- Function: one of two upright guides for a crosshead that a hydraulic ram drives up and down under sea water. They keep side thrust off the ram's rod.
- Datum: underside of the upper mounting plate. The plate is 20 mm thick with a 13.5 mm hole, for an M12 x 40 screw from above.
- Lower support: a 25 mm reamed hole through a plate that lies 330 to 350 mm below the datum, open underneath.
- The crosshead's plastic bush has a 25.15 mm bore.
- Side thrust: 1.7 kN on each bar at worst, with the bush about 50 mm above the lower plate.
- The bar goes in from below, after the crosshead is in place, and must be set parallel to the rod.
- Sand and salt. Eight a year.

The bar must pass up through the lower hole and the bush, so it has one diameter from end to end: 24.9 mm, ground. That leaves 0.1 mm in the lower plate and 0.25 mm in the bush. I take 316 bright bar, which needs no coating that sand could wear through.

With the thrust 50 mm above the lower plate, the bending moment is about 74 N m, or 50 MPa.

At 370 mm it stands 20 mm out under the lower plate. An 8 mm cross hole there, 10 mm from the end, takes a tommy bar to stop the bar turning while its screw is tightened. The top has an M12 thread 24 mm deep, of which the screw uses 20. The loose hole in the upper plate lets the top shift. So the screw is tightened with the crosshead fully raised, which sets the bar parallel to the rod.

The part in CadQuery (millimetres):

```python
"""Slide bar. Hangs under the upper mounting plate, whose underside is z = 0. Its screw is tightened with the crosshead at the top, which sets it parallel to the rod."""

import cadquery as cq

SLIP = 0.1  # comes off the bar's diameter, so that it slides in the lower plate's hole
LEAD = 1  # lead-in chamfer
SLIDE_D = 25
SLIDE_L = 370


def tapped_hole(d, depth, pitch):
    """A blind thread that opens at z = 0, with the drilled hole beyond it."""
    core, drilled = (d - pitch) / 2, depth + 3 * pitch
    return (
        cq.Workplane("XZ")
        .polyline([(0, 0), (d / 2, 0), (d / 2, -depth), (core, -depth), (core, -drilled), (0, -drilled - 0.6 * core)])
        .close()
        .revolve(360, (0, 0), (0, 1))
    )


SLIDE_THREAD = (12, 24, 1.75)
TOMMY_HOLE = (0, 0, 10 - SLIDE_L)

result = (
    cq.Workplane("XY")
    .circle((SLIDE_D - SLIP) / 2)
    .extrude(-SLIDE_L)
    .edges("%CIRCLE")
    .chamfer(LEAD)
    .cut(tapped_hole(*SLIDE_THREAD))
    .cut(cq.Workplane("YZ", origin=TOMMY_HOLE).circle(8 / 2).extrude(SLIDE_D, both=True))
)
```
